Jets from below nearly float the light crates in a washing tunnel. A pair of these parts runs just above the crates so that they cannot leave the conveyor. 80 a year.

Lengths are from the tunnel's upper end wall, heights from the underside of the carriers.

- Five carriers, each 40 mm long, hold it from above at 400, 955, 1,910, 2,865 and 3,420 mm.
- The end walls stand at 0 and 3,820 mm. The crate openings in them reach 54 mm up. The carriers can be raised by 45 mm.
- Rubber curtains at both ends have 16 mm slits for it.
- Crates come in at the lower end at about 0.3 m/s. They may arrive up to 100 mm too high and must be led down, not caught. Now and then one is pushed back out.
- Lift: 34 N, anywhere between the first and the last carrier.
- Constant spray; people reach near the ends.

What is wanted is a long skid that hides as little of the crate as possible. A 12 mm round bar of 304 does it: it passes the 16 mm slits, sheds water and needs only bending.

The longest gap between carriers is 955 mm. With 34 N in the middle, taken as simply supported, the bar bends 34 × 955³ / (48 × 193,000 × 1,018) = 3.1 mm, which still holds a crate down.

Both ends turn up through 82° on a 130 mm radius and rise about 136 mm, so a high crate meets a curve from either direction. The bends begin 35 mm outside the end walls. The straight part is thus 3,890 mm long, and with the carriers fully raised it still passes under the top of the openings with 9 mm to spare. A bend begun 50 mm or more inside would climb into that edge.

The tips have a 1.5 mm chamfer, because hands come near them.

The model, in CadQuery:

```python
"""Top rod. A hold-down skid with both ends turned up.

It runs along y, and z is up. The origin lies on the bar's axis, midway between
the end walls (1,910 mm from the upper one) and 6 mm below the underside of the carriers.
"""

import math
import cadquery as cq

ROD = 12  # guide rods
ROD_EDGE = 1.5  # chamfer on the rods that end within reach
DOORS, DOOR_PITCH = 4, 955  # on each side
TUNNEL_L = DOORS * DOOR_PITCH
TOP_ROD_OUT = 35
TOP_ROD_R = 130
TOP_ROD_TURN = 82

turn = math.radians(TOP_ROD_TURN)
flat = TUNNEL_L / 2 + TOP_ROD_OUT  # half the straight length between the bends
bend = (flat + TOP_ROD_R * math.sin(turn), TOP_ROD_R * (1 - math.cos(turn)))
leg = 2 * ROD  # straight end beyond each bend
tip = (bend[0] + leg * math.cos(turn), bend[1] + leg * math.sin(turn))

path = (
    cq.Workplane("YZ")
    .moveTo(-tip[0], tip[1])
    .lineTo(-bend[0], bend[1])
    .tangentArcPoint((-flat, 0), relative=False)
    .lineTo(flat, 0)
    .tangentArcPoint(bend, relative=False)
    .lineTo(*tip)
    .wire()
)

end = cq.Plane(
    origin=(0, -tip[0], tip[1]),
    xDir=(1, 0, 0),
    normal=(0, math.cos(turn), -math.sin(turn)),
)

result = (
    cq.Workplane(end)
    .circle(ROD / 2)
    .sweep(path)
    .faces("%PLANE")
    .edges()
    .chamfer(ROD_EDGE)
)
```
